The rotor core of an eight-pole servo motor is built of sheets; please design the sheet. The core is 40 mm long and carries two rows of magnets, each 20 mm long. The rear row must stand 7.5° round from the front one to cancel cogging.

From the shaft's axis: the shaft is 12.97 mm across, with one keyway 3 mm wide whose floor is 5.4 mm out. Each row has eight magnets with flat backs, 8 mm wide and 2.5 mm high at the crown. A sleeve of 26.4 mm bore goes over them, and epoxy needs some room beneath it. Magnets are glued on and must come out evenly spaced without a fixture. The core passes on 2.6 N·m at its peak and turns at 6,000 r/min.

10,000 motors a year. I'd like one press tool to cover both rows.

One tool can make both rows if the sheet isn't symmetrical. I set the key half of 7.5°, so 3.75°, off the middle of a pole. A pack turned over then stands 3.75° to the other side, and the rows differ by 7.5°.

The rotor's iron turns with its field and sees little change in it, so 0.5 mm M400-50A will do: 40 sheets a row, 80 a motor. They are stamped in a progressive die from strip with bonding varnish.

The outline is an octagon of magnet seats 21.2 mm across. With 2.5 mm magnets the crowns reach 26.2 mm, which leaves 0.1 mm under the sleeve for epoxy. Nibs 0.5 mm high stand between the seats, 8.2 mm apart, and space the magnets.

The key is 2.96 mm wide and stops 0.1 mm short of the keyway's floor. At peak torque it carries 2,600 / 6 / 80 = 5.4 N a sheet. Eight 2 mm holes, one under each pole, take the stacking pins.

The model, in OpenSCAD:

```openscad
// Rotor lamination.

$fn = 96;

KEYWAY_W = 3;  // for the keys of both rotor packs
KEYWAY_FLOOR = 5.4;  // from the axis
POLES = 8;
STAGGER = 7.5;
CORE_LAM_T = 0.5;
CORE_AF = 21.2;
CORE_BORE = 13;
NIB_H = 0.5;
// half the stagger off a pole: the rear pack goes on turned over
CORE_KEY_W = KEYWAY_W - 0.04;
CORE_KEY_TIP = KEYWAY_FLOOR + 0.1;
// for the stacking pins, under the middle of each pole
CORE_HOLE_D = 2;
CORE_HOLE_CIRCLE = 17;
MAGNET_W = 8;
MAGNET_PLAY = 0.1;

seat = CORE_AF / 2;
nib = MAGNET_W / 2 + MAGNET_PLAY;
pole = [[seat + NIB_H, -nib], [seat, -nib], [seat, nib], [seat + NIB_H, nib]];

function turn(p, a) = [p.x * cos(a) - p.y * sin(a), p.x * sin(a) + p.y * cos(a)];

// a seat for each magnet, between nibs that space them
module outline() {
    polygon([for (k = [0 : POLES - 1], p = pole) turn(p, STAGGER / 2 + 360 * k / POLES)]);
}

// the bore, less its key
module bore() {
    difference() {
        circle(d = CORE_BORE);
        translate([CORE_KEY_TIP, -CORE_KEY_W / 2])
            offset(r = 0.2) offset(delta = -0.2)
                square([CORE_BORE, CORE_KEY_W]);
    }
}

linear_extrude(height = CORE_LAM_T)
    difference() {
        outline();
        bore();
        for (k = [0 : POLES - 1])
            rotate(STAGGER / 2 + 360 * k / POLES)
                translate([CORE_HOLE_CIRCLE / 2, 0])
                    circle(d = CORE_HOLE_D);
    }
```
